Nuts leave a vibrating bowl through a window under the end of its rim. Above the window the rim ends free, and the wire guard beside the nuts has no support for 270 mm. One piece must tie rim, guard and ledge together while the nuts pass beneath it.

In one radial plane, with radius from the lane's centre and height from the ledge's face:
- Rim end: outer face at radius 163.5, from 18 to 31 high.
- Ledge: 2 mm thick, outer edge at radius 177.
- Guard: Ø3 wire centred at radius 175.5, 7 high.
- Nuts: 16 high, between radius 143 and 173, coned at the top.
- All neighbours are stainless steel and welded; the bowl shakes at 50 Hz.

Quantity: 20 a year.

An arch does it: from the rim's face it crosses above the lane, then goes down outside the ledge. Its underside is 18 mm up, so a 16 mm nut has 2 mm to spare, and the inner corner is cut at 45°, where the nut's cone leaves room.

The leg is 4 mm wide and reaches the ledge's underside, giving a weld along the full 2 mm edge. At the rim the arch is 11 mm deep, for a long weld at the root. A small lug on the leg cradles the outer half of the wire with 0.05 mm of gap, so the guard finds its place before it is welded.

All of this lies in one plane, so the piece is a single laser-cut blank of 2 mm stainless 304 with no bends. It is painted with the bowl after welding.

CAD program (CadQuery, mm):

```python
"""Rim tab."""

import math
import cadquery as cq


def cos(degrees):
    return math.cos(math.radians(degrees))


def sin(degrees):
    return math.sin(math.radians(degrees))


def polar(radius, angle, centre=(0, 0)):
    return centre[0] + radius * cos(angle), centre[1] + radius * sin(angle)


NUT_PICK = (-54, 48)
NUT_FEEDER_AT = (-672, 222)
TRACK_T = 2
WELD_GAP = 0.05
GUARD_WIRE = 3
NUT_LEDGE_Z = 172
NUT_WALL_TOP = (182, 203)
NUT_RIM_AT = (-9, 0)
NUT_RIM_R = 165
NUT_RIM_END = 335
RIM_WINDOW_H = 18
RIM_TAB_W = 4
RIM_TAB_ROOT = polar(NUT_RIM_R, NUT_RIM_END - 0.7, NUT_RIM_AT)
NUT_RAIL_AT = polar(31, 140)
NUT_RAIL_W = 38
NUT_RAIL_FROM = 15
NUT_RAIL_R = NUT_FEEDER_AT[1] + NUT_RAIL_AT[1] - NUT_PICK[1]
GUARD_Z = 7
NUT_GUARD_OUT = (NUT_RAIL_W - GUARD_WIRE) / 2
LANE_R = 158
LANE_AT = polar(NUT_RAIL_R - LANE_R, NUT_RAIL_FROM, NUT_RAIL_AT)


def make_rim_tab():
    """It bridges the lane from the rim's end, and cradles the outer guard. Drawn about the lane's centre, from the ledge's face."""
    root = math.dist(RIM_TAB_ROOT, LANE_AT) + WELD_GAP
    leg = LANE_R + NUT_RAIL_W / 2 + WELD_GAP
    top = NUT_WALL_TOP[1] - NUT_LEDGE_Z - 2
    guard = LANE_R + NUT_GUARD_OUT
    bridge = (
        cq.Workplane("XZ")
        .polyline([
            (root, RIM_WINDOW_H),
            (leg - 5, RIM_WINDOW_H),
            (leg, RIM_WINDOW_H - 5),
            (leg, -TRACK_T),
            (leg + RIM_TAB_W, -TRACK_T),
            (leg + RIM_TAB_W, RIM_WINDOW_H - 2),
            (root, top),
        ])
        .close()
        .extrude(-TRACK_T)
    )
    cradle = (
        cq.Workplane("XZ")
        .moveTo(guard + GUARD_WIRE / 2, GUARD_Z)
        .rect(GUARD_WIRE, GUARD_WIRE + 4)
        .extrude(-TRACK_T)
    )
    wire = (
        cq.Workplane("XZ")
        .moveTo(guard, GUARD_Z)
        .circle(GUARD_WIRE / 2 + WELD_GAP)
        .extrude(-TRACK_T)
    )
    return bridge.union(cradle).cut(wire)


result = make_rim_tab()
```
